Between the two end shields of a servo motor, this part holds the wound steel stack, carries its 7.5 N·m reaction and leads away its heat at up to about 97 °C. From the rear end (z = 0) to the front joint is 87 mm. Each shield enters with a 90.9 mm spigot, 6 mm long, whose 1.5 mm O-ring seals on the bore 3 mm from the joint, and a 3 mm dowel at (48.5, 0), 4 mm deep. Four M5 tie screws pass at (±46.5, ±20). The stack measures 90.10 to 90.195 mm across and 37.8 mm long, centred at z = 43.5, and has a pocket for a 3 mm dowel at z = 53.8, 7.5 mm off centre on the –x side. A 54 × 24 mm rating plate with two 2 mm rivets, 49 mm apart, sits on that side. The motor may be 120 mm wide; 2,000 are made yearly.

The outside has the same section from end to end, so it is an aluminium extrusion, sawn and then bored. Aluminium also spreads the heat of the stack.

A 100 mm round leaves 5 mm of wall at the stack. A flat rib on each side, 103 mm across both, gives the tie holes 2.1 mm of metal outside and takes the rating plate.

The stack seat is 89.965 to 90.000 mm, so the shrink fit has 0.10 to 0.23 mm. At 97 °C aluminium outgrows steel by about 0.08 mm, and the least fit still grips. A dowel hole through the wall backs it up if the motor runs hotter; epoxy seals the dowel in it.

The registers are 91 mm, wider than the stack, so it passes the rear one freely. A cone leads it into its seat, and a step down to 88 mm at z = 62.4 stops it in the right place.

The part in FreeCAD (millimetres):

```python
"""Housing."""

import FreeCAD as App
import Part
from FreeCAD import Vector

LEAD_IN = 0.5  # depth of the bore's lead-in cones on the radius; they are twice as long
PRESS = 0.03  # interference of pressed seats
DOWEL_D, DOWEL_L, DOWEL_HOLE, DOWEL_PLAY = 3, 8, 5, 0.3  # ISO 2338
HOUSING_D, HOUSING_L = 100, 87
RIB_ACROSS, RIB_W, RIB_R, RIB_ROOT_R = 103, 60, 3, 5
TIE_X = 46.5
TIE_Y = 20
HOUSING_BORE, REGISTER_D, REGISTER_L, TIE_HOLE = 88, 91, 6.5, 5.8
JOINT_DOWEL = (48.5, 0)
PLATE_Z = 44.5
RIVET_D = 2
RIVET_Y = 24.5
RIVET_HOLE = 4
STATOR_D = 90
SHEET_T = 0.35
SHEETS = 108
PIN_Y = 7.5
KEYED_FROM, KEYED_SHEETS = 78, 11  # only these sheets have its notch: a closed pocket near the shoulder, with room for the scatter of the sheets
STACK_L = SHEETS * SHEET_T
PIN_Z = (HOUSING_L - STACK_L) / 2 + (KEYED_FROM + KEYED_SHEETS / 2) * SHEET_T  # in the middle of its pocket
TIES = [(sx * TIE_X, sy * TIE_Y) for sx, sy in ((1, 1), (-1, 1), (-1, -1), (1, -1))]


def section(points):
    """Half a section through the axis, from (radius, z) points."""
    corners = [Vector(r, 0, z) for r, z in points]
    return Part.Face(Part.makePolygon(corners + corners[:1]))


def housing_outline(across=RIB_ACROSS):
    """A round with a flat rib on each side."""
    outline = Part.makeCylinder(HOUSING_D / 2, HOUSING_L)
    ribs = Part.makeBox(across, RIB_W, HOUSING_L, Vector(-across / 2, -RIB_W / 2, 0))
    outline = outline.fuse(ribs).removeSplitter()

    def corners(shape):
        return [e for e in shape.Edges
                if abs(e.CenterOfMass.z - HOUSING_L / 2) < 1e-4 and abs(abs(e.CenterOfMass.y) - RIB_W / 2) < 1e-4]

    outline = outline.makeFillet(RIB_ROOT_R, [e for e in corners(outline) if abs(e.CenterOfMass.x) < across / 2 - 1e-4])
    return outline.makeFillet(RIB_R, [e for e in corners(outline) if abs(e.CenterOfMass.x) > across / 2 - 1e-4])


STACK_SHOULDER = (HOUSING_L + STACK_L) / 2

housing = housing_outline()
register, seat, bore, end = REGISTER_D / 2, STATOR_D / 2, HOUSING_BORE / 2, HOUSING_L
housing = housing.cut(section([
    (0, 0), (register + LEAD_IN, 0), (register, 2 * LEAD_IN), (register, REGISTER_L),
    (seat, REGISTER_L + 2 * LEAD_IN), (seat, STACK_SHOULDER), (bore, STACK_SHOULDER),
    (bore, end - REGISTER_L), (register, end - REGISTER_L), (register, end - 2 * LEAD_IN),
    (register + LEAD_IN, end), (0, end),
]).revolve(Vector(0, 0, 0), Vector(0, 0, 1), 360))

holes = [Part.makeCylinder(TIE_HOLE / 2, HOUSING_L, Vector(x, y, 0)) for x, y in TIES]
for z in (0, HOUSING_L - DOWEL_HOLE):
    holes.append(Part.makeCylinder((DOWEL_D + DOWEL_PLAY) / 2, DOWEL_HOLE, Vector(*JOINT_DOWEL, z)))
for side in (1, -1):
    holes.append(Part.makeCylinder(RIVET_D / 2, RIVET_HOLE, Vector(-RIB_ACROSS / 2, side * RIVET_Y, PLATE_Z), Vector(1, 0, 0)))
holes.append(Part.makeCylinder((DOWEL_D - PRESS) / 2, DOWEL_L, Vector(-RIB_ACROSS / 2, PIN_Y, PIN_Z), Vector(1, 0, 0)))

result = housing.cut(holes)
Part.show(result)
```
